The silencer of a mower's engine ends above the deck, and its hot gas has to be led through to the space below. The outlet points straight down, is 24.9 mm across outside, and runs from the silencer's underside, 32 mm above the engine's foot, down to 10 mm, with an M4 thread in its side at 20 mm. On the same axis the deck has a 36 mm hole, between 3 and 6 mm below the foot, and the turning blade stays at least 80 mm below it. The pipe shakes with the engine at 3,000 rpm, gets hot and is splashed with wet grass. The yearly need is 400.

Heat and wet clippings would soon strip paint and rust plain steel, so this is a piece of 304 stainless tube, 28 mm outside with a 1.5 mm wall. Its bore is nominally 25 mm, for the 24.9 mm outlet, but stock tube can be 0.1 mm under size outside and 0.15 mm over in the wall, which leaves only 24.6 mm. So the upper 22 mm is widened with a tube expander until a 25 mm plug goes in.

It is 60 mm long. The upper end stands 30 mm above the engine's foot and overlaps the outlet by 20 mm, enough to hold it straight. The lower end is 30 mm below the foot: 24 mm past the deck's underside, so the gas doesn't blow back through the hole, and still 50 mm clear of the blade.

In the 36 mm hole it has 4 mm of air all round, so it neither touches the paint nor rattles on the deck. One 4.5 mm hole, 10 mm from the top, takes the screw. Sawing, widening the upper end and drilling one wall is all the work there is.

The part in CadQuery (millimetres):

```python
"""Tail pipe. Slips over the silencer's outlet and passes through the deck without touching it; z = 0 is the engine's foot."""

import cadquery as cq

CLEAR = {3: 3.4, 4: 4.5, 5: 5.5, 6: 6.6, 8: 9, 10: 11, 12: 13}  # clearance holes, ISO 273
EXHAUST_SCREW_Z = 20
TAIL_PIPE = (28, 1.5)
TAIL_PIPE_Z = (-30, 30)

pipe = (
    cq.Workplane("XY")
    .workplane(offset=TAIL_PIPE_Z[0])
    .circle(TAIL_PIPE[0] / 2)
    .circle(TAIL_PIPE[0] / 2 - TAIL_PIPE[1])
    .extrude(TAIL_PIPE_Z[1] - TAIL_PIPE_Z[0])
)
screw_hole = (
    cq.Workplane("YZ")
    .center(0, EXHAUST_SCREW_Z)
    .circle(CLEAR[4] / 2)
    .extrude(-TAIL_PIPE[0])
)

result = pipe.cut(screw_hole)
```
